This is the middle body of a 2 kW servo motor. It holds the stator, joins two end shields and carries away heat. All positions run from its front end face.

- Stator pack: steel, 120.18 mm across, 45 mm long, rear face at 61.5. It must stay gripped at 120 C under 19.1 N m.
- Shields: 93 mm apart, 130 mm square, each with a 124.92 mm spigot 5 mm long and an O-ring. Four M6 x 25 screws at each end lie on a 138 mm circle, 10.5 degrees off the diagonals, and reach in up to 15.5 mm.
- Four M8 screw heads, 13 mm across, pass along the corners, 51.3 mm from both centre lines.
- On top: a connector foot 52 x 43 mm centred at 71, with M3 screws at 45.6 x 25.4 mm; a lead bush for a 26 x 14 mm opening at 78.5; an M4 earth screw at 64.5, 11.5 mm aside; a label 50 mm wide.
- Splashed with coolant. 20,000 a year.

The section is the same from end to end, so I extrude it in 6063-T6, saw it and bore it. A casting's draft would eat the wall, which is only 2.5 mm beside the 125 mm shield seats.

The stator seat is 120 mm, 0.18 mm under the pack. At 120 C the aluminium has outgrown the steel by 0.14 mm. That leaves 0.04 mm, so it still grips if the seat is bored to H7, which is 0.035 mm over at most. The last 0.005 mm presses with about 0.2 MPa, which at a friction of 0.15 holds about 30 N m, against the 19.1 needed. A shoulder 1 mm wide, left by the 118 mm bore behind, stops the pack at 61.5.

The corners are recessed to 44.25 mm from the centre lines, and the slanted face in each corner, where the M8 heads pass closest, lies 65.55 mm from the axis. That lets the heads pass with 0.45 mm to spare. A recess of 44.5 mm would leave only 0.2 mm. An extruded outline of this size can be out by more than that, and the heads would then foul. So the sizes lie in the middle of their limits: 44.0 to 44.5 mm for the recess and 65.3 to 65.8 mm for the slanted face, which leave the heads 0.2 mm at the worst. The program notes these limits and the stator seat's H7, for the drawing. At the lower limits there is still 1.9 mm of wall beside the M6 threads and 2.8 mm outside the shield seats. The M6 threads, 17 mm deep, lie in the lobes beside the recesses.

Grooves 3 mm deep add over 100 mm to the cooled outline. Three sides have three in each band. The top has two, which leaves a flat 53.8 mm wide for the foot and label.

The part in build123d (millimetres):

```python
"""Housing. Its front end face is z = 0, and its top faces +y.

A name that ends in _AT is a distance behind the motor's mounting face, which lies 18.5 in front of z = 0.
"""

from math import cos, radians, sin, tan
from build123d import *

FLANGE = 130
HALF = FLANGE / 2
HOUSING_AT, HOUSING_L = 18.5, 93
# The corner recesses pass the M8 heads. Limits: 44.0 to 44.5 from the centre lines, and 65.3 to 65.8 from the axis to the slanted face; both are drawn in the middle
LOBE, LOBE_R, WAIST, WAIST_R = 44.25, 5, 48.45, 3
GROOVE_W, GROOVE_DEPTH, GROOVE_PITCH, GROOVE_OUTER, GROOVE_R = 3.8, 3, 5.6, 34.4, 0.5
TIE_CIRCLE = 138
TIE_ANGLE = 34.5
TIE_THREAD = 17
SHIELD_SEAT, STATOR_SEAT, STOP_BORE = 125, 120, 118  # the stator seat is bored to H7
SPIGOT_L = 5
LEAD_SLOT_W, LEAD_SLOT_L, LEAD_SLOT_R, LEAD_SLOT_AT = 26, 14, 5, 97
EARTH_X, EARTH_AT = 11.5, 83
BREAK = 0.5  # lead-in chamfers
PITCH = {2.5: 0.45, 3: 0.5, 4: 0.7, 5: 0.8, 6: 1}
PEDESTAL_AT = 89.5
FOOT_SCREWS = (45.6, 25.4)
SHEET, SHEETS, STACK_AT = 0.5, 90, 35
STACK = SHEET * SHEETS


def polar(r, angle):
    return r * cos(radians(angle)), r * sin(radians(angle))


def spun(point, angle):
    """A corner (x, y, radius) turned about the axis."""
    c, s = polar(1, angle)
    return (point[0] * c - point[1] * s, point[0] * s + point[1] * c, *point[2:])


def circle_of(d, count, first=0):
    return [polar(d / 2, first + k * 360 / count) for k in range(count)]


def corners_of(w, h):
    return [(w / 2, h / 2), (-w / 2, h / 2), (-w / 2, -h / 2), (w / 2, -h / 2)]


def lean(height, angle):
    return height * tan(radians(angle))


TIES = circle_of(TIE_CIRCLE, 4, TIE_ANGLE)
FOOT_HOLES = corners_of(*FOOT_SCREWS)


def outline(corners, plane=Plane.XY):
    """A face through corners (x, y), or (x, y, radius) where they are rounded."""
    with BuildSketch(plane) as sketch:
        Polygon(*[c[:2] for c in corners], align=None)
        for radius in sorted({c[2] for c in corners if len(c) > 2}):
            spots = [Vector(c[:2]) for c in corners if c[2:] == (radius,)]
            fillet([v for v in sketch.vertices() if any((Vector(v) - s).length < 1e-4 for s in spots)], radius)
    return sketch.sketch


def section(corners):
    """Half a section (radius, z), to be revolved."""
    return outline(corners, Plane.XZ)


def drill_depth(d, thread):
    return thread + 2 * PITCH[d]


def tapped(d, thread):
    """A blind thread below z = 0, with the tap drill's run-out and point."""
    core, depth = (d - PITCH[d]) / 2, drill_depth(d, thread)
    with BuildPart() as hole:
        revolve(section([(0, 0), (d / 2, 0), (d / 2, -thread), (core, -thread), (core, -depth), (0, -depth - lean(core, 31))]), Axis.Z)
    return hole.part


def body_corners():
    quarter = [(HALF, LOBE, LOBE_R), (WAIST, LOBE, WAIST_R), (LOBE, WAIST, WAIST_R), (LOBE, HALF, LOBE_R)]
    return [spun(c, a) for a in (0, 90, 180, 270) for c in quarter]


def housing_corners():
    """The extruded outline: three grooves in each band, and two beside the nameplate."""
    def side(count):
        middles = [GROOVE_OUTER - k * GROOVE_PITCH for k in range(count)]
        floor, w = HALF - GROOVE_DEPTH, GROOVE_W / 2
        return [(x, y, GROOVE_R) for m in sorted(middles + [-m for m in middles]) for x, y in ((HALF, m - w), (floor, m - w), (floor, m + w), (HALF, m + w))]
    return [spun(c, angle) for angle, count in ((0, 3), (90, 2), (180, 3), (270, 3)) for c in side(count) + body_corners()[:4]]


STATOR_STOP = STACK_AT + STACK - HOUSING_AT
MOUTH = [(SHIELD_SEAT / 2 + BREAK, 0), (SHIELD_SEAT / 2, 1.2), (SHIELD_SEAT / 2, SPIGOT_L + 0.5), (STATOR_SEAT / 2, SPIGOT_L + 4)]
FRONT_MOUTH, REAR_MOUTH = MOUTH, [(r, HOUSING_L - z) for r, z in (*MOUTH[:-1], (STOP_BORE / 2, SPIGOT_L + 4))]
STATOR_BED = [(STATOR_SEAT / 2, STATOR_STOP), (STOP_BORE / 2, STATOR_STOP)]
FOOT_THREAD = 5.6


def top_plane(y, z):
    """A face on the housing's top: x across it, y toward its front end."""
    return Plane((0, y, z), x_dir=(1, 0, 0), z_dir=(0, 1, 0))


with BuildPart() as housing:
    extrude(outline(housing_corners()), amount=HOUSING_L, dir=(0, 0, 1))
    revolve(section([(0, 0), *FRONT_MOUTH, *STATOR_BED, *REAR_MOUTH[::-1], (0, HOUSING_L)]), Axis.Z, mode=Mode.SUBTRACT)
    with Locations([Pos(x, y, HOUSING_L) for x, y in TIES] + [Pos(x, y, 0) * Rot(180, 0, 0) for x, y in TIES]):
        add(tapped(6, TIE_THREAD), mode=Mode.SUBTRACT)
    with BuildSketch(top_plane(HALF, LEAD_SLOT_AT - HOUSING_AT)):
        RectangleRounded(LEAD_SLOT_W, LEAD_SLOT_L, LEAD_SLOT_R)
    with BuildSketch(top_plane(HALF, EARTH_AT - HOUSING_AT)):
        with Locations((EARTH_X, 0)):
            Circle(4 / 2)
    extrude(amount=-12, mode=Mode.SUBTRACT)
    with Locations(top_plane(HALF, PEDESTAL_AT - HOUSING_AT)):
        with Locations(FOOT_HOLES):
            add(tapped(3, FOOT_THREAD), mode=Mode.SUBTRACT)

result = housing.part
```
